We need a frame that holds a connector panel off the rear of a robot's base and gives the cables room to turn. Measure y from the centreline and z from the foot's underside.

The base's rear face has four M8 threads at y ±116, z 20 and 190. Long screws pass through the panel and your part into them. The base's cable opening spans y ±118, z 22 to 188, with corners of radius 50. An earth screw stands 8 mm out of that face at y 60, z 182.

The panel is 260 by 200 mm, from z 5 to 205. A battery box on it reaches 58 mm inward, at y 23 to 101, z 66 to 144, and must stay clear of the base's face. Plug forces are by hand only. Both joints are bedded in sealant against dust and splashes. Quantity: 1,000 a year.

Depth comes first. The battery box reaches in by 58 mm, so I make the frame 75 deep, which leaves 17 for the bundles to pass behind it.

It is a sand casting in aluminium A356, open at both ends, so one plain core forms the inside. The outside widens by 2 mm a side toward the base, which is the draft. Walls come out at 8 to 10 mm. Hand forces need less, but that width gives the sealant a good land on both faces.

The room inside spans y ±122 and z 13 to 197, so it clears the base's opening and the earth screw. Its corners have a large radius of 62. The metal left in them takes the four screw holes, with 12 between hole and room, so no separate bosses are needed. Both end faces are milled flat from 3 of stock.

CAD program (build123d, mm):

```python
"""Connector box."""

import math
from collections import namedtuple
from build123d import *

STOCK = 3  # on cast faces that are machined
LEAD_IN = 0.5
RAMP_ANGLE = 30
CLEAR = {3: 3.4, 4: 4.5, 5: 5.5, 6: 6.6, 8: 9, 10: 11, 12: 13.5, 16: 17.5, 20: 22}
COUNTERBORE = {4: 8, 5: 10, 6: 11, 8: 15, 10: 18, 12: 20, 16: 26, 20: 40}
DRILL_POINT = 140
CENTRE = [(0, 0)]
CUT = Mode.SUBTRACT
Seat = namedtuple("Seat", "name side floor mouth d at cored fit ramp", defaults=((0, 0), 0, False, 0))
Flat = namedtuple("Flat", "name side floor mouth corners")
Holes = namedtuple("Holes", "name side level at d depth thread head reamed frame", defaults=(0, None, False, None))
Groove, BoreGroove = namedtuple("Groove", "d z0 z1"), namedtuple("BoreGroove", "d z0 z1")
Annulus = namedtuple("Annulus", "name side floor mouth inner outer")
Slot = namedtuple("Slot", "name side floor mouth d ends fit", defaults=(False,))


def clear(name, side, level, at, size, depth, sunk=0):
    return Holes(name, side, level, at, CLEAR[size], depth + 1, 0, (COUNTERBORE[size], sunk) if sunk else None)


def polar(r, angle, at=(0, 0)):
    return at[0] + r * math.cos(math.radians(angle)), at[1] + r * math.sin(math.radians(angle))


def beside(r, angle, offset, at=(0, 0)):
    return polar(offset, angle + 90, polar(r, angle, at))


def slot_outline(slot):
    (a, b), r = slot.ends, slot.d / 2
    angle = math.degrees(math.atan2(b[1] - a[1], b[0] - a[0]))
    return [(*beside(u, angle, v, at), r) for at, u, v in ((a, -r, -r), (b, r, -r), (b, r, r), (a, -r, r))]


def grid(us, vs):
    return [(u, v) for u in us for v in vs]


def oblong(u0, u1, v0, v1, r=0):
    return [(u0, v0, r), (u1, v0, r), (u1, v1, r), (u0, v1, r)]


def spot(side, level, u=0, v=0):
    return Vector({"x": (level, u, v), "y": (u, level, v), "z": (u, v, level)}[side[-1]])


def way(side):
    return spot(side, -1 if side[0] == "-" else 1)


def on(side, level, at=(0, 0), turn=0):
    """The place of a piece whose z points to that side."""
    return Plane(spot(side, level, *at), (0, 1, 0) if side[-1] == "x" else (1, 0, 0), way(side)).location * Rot(0, 0, turn)


def across(axis, level):
    return {"x": Plane.YZ.offset(level), "y": Plane.XZ.offset(-level), "z": Plane.XY.offset(level)}[axis[-1]]


def outline(corners, plane=Plane.XY):
    """A sketch through corners (u, v) or (u, v, radius)."""
    points, runs = [Vector(*c[:2]) for c in corners], []
    for k, (p, c) in enumerate(zip(points, corners)):
        if len(c) > 2 and c[2]:
            a, b = (points[k - 1] - p).normalized(), (points[(k + 1) % len(points)] - p).normalized()
            half = math.acos(a.dot(b)) / 2
            runs.append([p + a * (c[2] / math.tan(half)), p + (a + b).normalized() * (c[2] / math.sin(half) - c[2]), p + b * (c[2] / math.tan(half))])
        else:
            runs.append([p])
    edges = []
    for run, after in zip(runs, runs[1:] + runs[:1]):
        if len(run) == 3:
            edges.append(Edge.make_three_point_arc(*run))
        if (after[0] - run[-1]).length > 1e-6:
            edges.append(Edge.make_line(run[-1], after[0]))
    return plane * Face(Wire(edges))


def slab(axis, a, b, corners, mode=Mode.ADD):
    extrude(outline(corners, across(axis, a)), b - a, dir=spot(axis, 1), mode=mode)


def boss(axis, a, b, d, at=CENTRE, mode=Mode.ADD):
    with BuildSketch(across(axis, a)) as circles:
        with Locations(*at):
            Circle(d / 2)
    extrude(circles.sketch, b - a, dir=spot(axis, 1), mode=mode)


def barrel(axis, profile, at=(0, 0), mode=Mode.ADD):
    """Revolves a profile of (radius, level) or (radius, level, corner radius)."""
    seat = Plane(on(axis, 0, at))
    revolve(outline(profile, Plane(seat.origin, seat.x_dir, -seat.y_dir)), Axis(seat.origin, seat.z_dir), mode=mode)


def drill(*patterns):
    bores = []
    for holes in patterns:
        r = holes.d / 2
        wide, deep = holes.thread or holes.head or (holes.d, 0)
        step = [(wide / 2, -deep), (r, -deep)] if deep else []
        tip = holes.depth + r / math.tan(math.radians(DRILL_POINT / 2))
        bore = Solid.revolve(outline([(0, 0), (wide / 2, 0), *step, (r, -holes.depth), (0, -tip)], Plane.XZ), 360, Axis.Z)
        bores += [(holes.frame or Location()) * on(holes.side, holes.level, p) * bore for p in holes.at]
    if bores:
        add(bores, mode=CUT)


def machine(features):
    for f in features:
        if isinstance(f, Flat):
            slab(f.side, f.floor, f.mouth, f.corners, CUT)
        elif isinstance(f, Seat) and f.fit:
            r, edge = f.d / 2, f.mouth - math.copysign(f.ramp or LEAD_IN, f.mouth - f.floor)
            flare = f.ramp * math.tan(math.radians(RAMP_ANGLE)) or LEAD_IN
            barrel(f.side[-1], [(0, f.floor), (r, f.floor), (r, edge), (r + flare, f.mouth), (0, f.mouth)], f.at, CUT)
        elif isinstance(f, Groove):
            barrel("z", oblong(f.d / 2, f.d, f.z0, f.z1), mode=CUT)
        elif isinstance(f, BoreGroove):
            boss("z", f.z0, f.z1, f.d, mode=CUT)
        elif isinstance(f, Annulus):
            barrel(f.side[-1], oblong(f.inner / 2, f.outer / 2, f.floor, f.mouth), mode=CUT)
        elif isinstance(f, Slot):
            slab(f.side, f.floor, f.mouth, slot_outline(f), CUT)
        elif isinstance(f, Seat):
            boss(f.side, f.floor, f.mouth, f.d, [f.at], CUT)
    drill(*[f for f in features if isinstance(f, Holes)])


TUNNEL_END = -371
BOX_END = -446
TUNNEL = oblong(-130, 130, 5, 205, 22)
BOX_BOLTS = grid([-116, 116], [20, 190])
BOX_CUTS = [
    Flat("base face", "+x", TUNNEL_END, TUNNEL_END + STOCK, oblong(-175, 175, -40, 250, 40)),
    Flat("panel face", "-x", BOX_END, BOX_END - STOCK, oblong(-175, 175, -40, 250, 40)),
    clear("screws", "-x", BOX_END, BOX_BOLTS, 8, TUNNEL_END - BOX_END),
]


def box_skin():
    with BuildPart() as skin:
        loft([outline(oblong(-132, 132, 3, 207, 22), across("x", TUNNEL_END + STOCK)), outline(TUNNEL, across("x", BOX_END - STOCK))], ruled=True)
    return skin.part


def box_room():
    with BuildPart() as room:
        slab("x", BOX_END - 20, TUNNEL_END + 20, oblong(-122, 122, 13, 197, 62))
    return room.part


skin = box_skin()
room = box_room()
features = BOX_CUTS

with BuildPart() as casting:
    add(skin)
    add(room, mode=CUT)
    machine(features)

result = casting.part
```
